If a robot's swing axis overruns at 225°/s, this part has to stop it and spare the iron base that it stands in. The base offers a socket 28 mm in bore and 52 deep, with an M8 thread through its floor. A lug on the turret, 25 mm tall, comes round from either side with its lower edge 20 mm above the socket's mouth; other turning parts pass 52 mm above that mouth, and the turret's round drum turns beside it, 21 mm from the socket's axis. A urethane buffer ring, 32 mm outside and 38 long, has to stay on it. The blow brings about 370 J with the arm partly folded, and more at full stretch. A spent part may be replaced, from above, with a spanner. We build 800 robots a year.

A rigid post would pass the whole blow into the iron, so this one is meant to bend. It is turned from S355 and left soft.

The neck is 22 mm. It yields fully at 22³/6 × 355 = 630 N m, which is 32 kN with the lug 20 mm up. Then 370 J bends it by 370/630 = 0.59 rad, or 34°. A stretched arm bends it further, which is to be tested. Breaking it in shear would take about 380 mm² × 305 MPa = 116 kN, over three times as much, so it folds and stays in place.

Below the mouth it thickens to a 28 mm spigot, 52 mm long, which spreads the load in the socket. A short cone joins the two, so there is no sharp step at the root.

A 26 mm head keeps the buffer on, yet the ring stretches over it. The top ends at 44 mm, 8 below the turning parts.

The post has no thread, though the base offers one. At 34° its head reaches 43 × sin 34° + 13 × cos 34° = 35 mm from the socket's axis, 14 too far to turn past the drum, so a screwed post would have to be pulled upright before it could be turned out. This one is drawn straight up, bent as it is, once the turret is turned so that nothing lies over it. If it sticks, a spanner pushed under the leaning head levers it out. The new one is greased against rust and pushed in by hand.

An O-ring 25 x 2 holds it down, with some tens of newtons against its weight of 4 N, and keeps water out of the base. The empty thread below lets the air out as the post goes in. The ring's groove lies 31 mm down, where the socket's push changes sides, and its 25 mm floor is still thicker than the neck. Nor does the blow draw the post out. Even if the lug didn't slip on the urethane, it would lift the post by only 20 − 20 × cos 34° = 3.4 mm of its 52, and the further the post leans, the more the lug presses it down.

The part in CadQuery (millimetres):

```python
"""Swing stop post."""

import cadquery as cq

# Heights are from the mouth of the socket.
SWING_STOP = (22, 0, 38)  # neck, root, buffer
SPIGOT_D = 28
SPIGOT_L = 52
STOP_HEAD = 6
O_RING_SEAT = 1.5  # for a cord of 2

SLIP = 0.03  # off a shaft that slides into its seat


def stop_profile(stop):
    """Plain spigot, neck, and a head that keeps the buffer on."""
    neck, root, buffer = stop
    top = buffer + STOP_HEAD
    return [(SPIGOT_D - 2, -SPIGOT_L), (SPIGOT_D - SLIP, 1 - SPIGOT_L), (SPIGOT_D - SLIP, root - 3),
            (neck, root), (neck, buffer), (neck + 4, buffer), (neck + 4, top - 1), (neck + 2, top)]


# The O-ring in this groove holds the post down, so that a bent one is drawn out without turning
SPIGOT_GROOVE = (SPIGOT_D - 2 * O_RING_SEAT, -32.4, -29.7)  # diameter, from, to

root, low, high = SPIGOT_GROOVE

outside = stop_profile(SWING_STOP)
post = (
    cq.Workplane("XZ")
    .polyline([(0, outside[0][1]), *[(d / 2, z) for d, z in outside], (0, outside[-1][1])])
    .close()
    .revolve(360, (0, 0), (0, 1))
)

groove = (
    cq.Workplane("XY", origin=(0, 0, low))
    .circle((SPIGOT_D + 2) / 2)
    .circle(root / 2)
    .extrude(high - low)
)

result = post.cut(groove)
```
